Four feet carry a laboratory drying oven on a bench.

- Each holds the cabinet's flat underside 32 mm above the bench.
- The underside has an M5 thread at each foot, reached from below. The floor and its nut are 6 mm thick together.
- The oven weighs 46 kg and holds up to 30 kg of loaded trays, 15 kg on each of two shelves. If it rocks onto two feet, each takes (46 + 30) x 9.81 / 2 = 373 N.
- It must not slide when the door is pulled open with up to 30 N, nor scratch the bench.
- The bench is wiped with alcohol. The cabinet's underside stays below about 50 °C, an estimate still to be tested.
- The yearly need is 4,800.

Grip and a soft sole call for rubber, and EPDM stands the alcohol and the warmth. At 4,800 a year each foot is pressed in one piece in a mould.

It is a hollow cone, 32 mm high, 30 mm across at the cabinet and 23 mm at the bench. The wide end against the cabinet steadies it when the oven is pushed sideways. The mould parts at that top face, and the taper lets the foot out. The hollow widens from 12 to 13 mm towards its mouth, so the core comes out too.

The screw goes up through the hollow and clamps a 6 mm web at the top, over a washer. Its head stays about 21 mm above the bench, so metal cannot touch the bench as the rubber gives. The web's hole is 5.4 mm for the M5 screw.

The sole's outer edge is rounded to 3 mm.

CAD program (CadQuery, mm):

```python
"""Foot."""

import cadquery as cq

FOOT_H = 32
FOOT_D, FOOT_TOP_D, FOOT_WEB = 23, 30, 6

seat = FOOT_H - FOOT_WEB
foot = (
    cq.Workplane("XZ")
    .polyline([(6.5, 0), (FOOT_D / 2, 0), (FOOT_TOP_D / 2, FOOT_H), (2.7, FOOT_H), (2.7, seat), (6, seat)])
    .close()
    .revolve(360, (0, 0, 0), (0, 1, 0))
    .faces("<Z")
    .edges(cq.selectors.RadiusNthSelector(-1))
    .fillet(3)
)

result = foot
```
